A pump's oil-filled case is open at the end of its crankshaft. This part closes the opening, keeps the outer bearing in place and carries the oil gauge. The datum is the floor of the case's recess.

- Recess: 108.5 mm diameter, 4 mm deep; the part's rim should end flush. Four M6 threads on a 94 mm circle, 90 degrees apart.
- Behind the floor the case's bore is 84 mm, down to the bearing.
- Bearing: 80 mm outside, its face 3.5 mm behind the floor. The shaft ends level with it.
- Oil gauge: M28 x 1.5, thread 8 mm long, on the shaft's axis, sealed by a 28 x 36 mm flat gasket.
- Splashed oil inside, weather outside, only light end load.
- 4,000 a year.

With light loads and 4,000 pieces, a die casting in A380 aluminium suits, turned on its fits and painted.

The 108 mm disc is 4 mm thick, so it lies flush in the recess. A spigot of 79.95 mm reaches back 3.5 mm to the bearing. It is hollowed to leave a rim about 4 mm wide that bears on the outer ring only.

The spigot also carries the seal. Between it and the 84 mm bore there is 2.0 mm, which squeezes a 2.5 mm O-ring by 19 %.

The disc alone is too thin for the gauge's thread. The middle is therefore thickened both ways, to 7.5 mm, and its raised front pad, about 40 mm across, gives the 36 mm gasket a flat seat. A ring-shaped pocket round the middle keeps the rest at 4 mm, with drafted sides and 1 mm fillets for the die. Four 6.6 mm holes take the screws.

The part in CadQuery (millimetres):

```python
"""Bearing cover."""

import cadquery as cq

M28_D = 28
PLAY = 0.05
OUTER_D, OUTER_W, OUTER_X = 80, 21, 184
NOSE_X = 212.5
COVER_D, COVER_X, COVER_SCREW_R, GAUGE_X = 108, 208.5, 47, 214
M6_HOLE = 6.6

thick, spigot = NOSE_X - COVER_X, OUTER_X + OUTER_W - COVER_X

flange = cq.Workplane("XY").circle(COVER_D / 2).extrude(thick).faces(">Z").edges().chamfer(0.5)
rim = (
    cq.Workplane("XY", origin=(0, 0, thick))
    .circle(41 / 2)
    .extrude(GAUGE_X - COVER_X - thick, taper=20)
)
collar = (
    cq.Workplane("XY", origin=(0, 0, spigot))
    .circle((OUTER_D - PLAY) / 2)
    .extrude(-spigot)
    .faces("<Z")
    .edges()
    .chamfer(0.4)
)
recess = (
    cq.Workplane("XZ")
    .polyline([(0, spigot), (72 / 2, spigot), (71.2 / 2, 0), (38 / 2, 0), (37.4 / 2, -2), (0, -2)])
    .close()
    .revolve(360, (0, 0, 0), (0, 1, 0))
    .faces(">Z")
    .edges()
    .fillet(1)
)

result = (
    flange.union(rim)
    .union(collar)
    .cut(recess)
    .faces(">Z")
    .workplane(origin=(0, 0, 0))
    .hole(M28_D)
    .polarArray(COVER_SCREW_R, 0, 360, 4)
    .hole(M6_HOLE)
)
```
